Two clamps hold a curved lid shut on a turning feed drum, and we need 400 of them a year.

Each clamp sits on a fixed post with an M6 thread and a flat seat 14 mm across. The lid's edge is 14 mm from the post's centre, and its top there is level with the seat. Beyond the edge the lid curves away downward. A hand nut with a 12 mm face presses the clamp down.

The lid pushes up with 150 N at each clamp. To open it, the user slackens the nut two turns and swings the clamp aside; the nut stays on. In that position no part of the clamp may catch the lid, whichever way it hangs. Users have wet hands or gloves, and the drum is hosed daily.

A flat dog that turns on the post meets all of this. The lid touches it where the lid's edge is, 14 mm from the post, so 150 N bends it with 2.1 N m. At the hole the dog is about 21 mm wide, less 6.3 mm for the thread. With a thickness of 3 mm that gives about 94 MPa; 2 mm would more than double it.

The tongue is 40 mm long. It reaches 26 mm over the lid, enough to find by feel and push with a gloved finger.

The tail is only 11 mm long, 3 mm less than the distance to the lid's edge. So with the tongue swung away the tail passes clear.

All corners are well rounded, and the piece is tumbled after laser cutting because hands touch it at every filling. Stainless 304 takes the daily hosing without a coating.

The model, in build123d:

```python
"""Hatch latch. A dog that swings over the hatch's edge; a knurled nut clamps it."""

from build123d import *

THICK = 3
LATCH_TONGUE = 40
LATCH_TAIL = 11
LATCH_W = 22


def outline(*corners, holes=(), slots=()):
    """A sketch through corners (x, y) or (x, y, radius), with holes (x, y, d) and slots (x, y, length, width, angle)."""
    with BuildSketch() as sketch:
        Polygon(*[c[:2] for c in corners], align=None)
        for x, y, radius in [c for c in corners if len(c) == 3]:
            fillet(sketch.vertices().sort_by_distance((x, y, 0))[0], radius)
        for x, y, d in holes:
            with Locations((x, y)):
                Circle(d / 2, mode=Mode.SUBTRACT)
        for x, y, length, width, angle in slots:
            with Locations((x, y)):
                SlotOverall(length, width, rotation=angle, mode=Mode.SUBTRACT)
    return sketch.sketch


def both_sides(*corners):
    """Corners on the +y side, from front to back, completed by their mirror images."""
    return [*corners, *[(c[0], -c[1], *c[2:]) for c in reversed(corners) if c[1]]]


with BuildPart() as dog:
    extrude(outline(*both_sides((-LATCH_TAIL, 7, 6), (0, LATCH_W / 2, 20), (LATCH_TONGUE, 9, 8)), holes=[(0, 0, 6.3)]), THICK)

result = dog.part
```
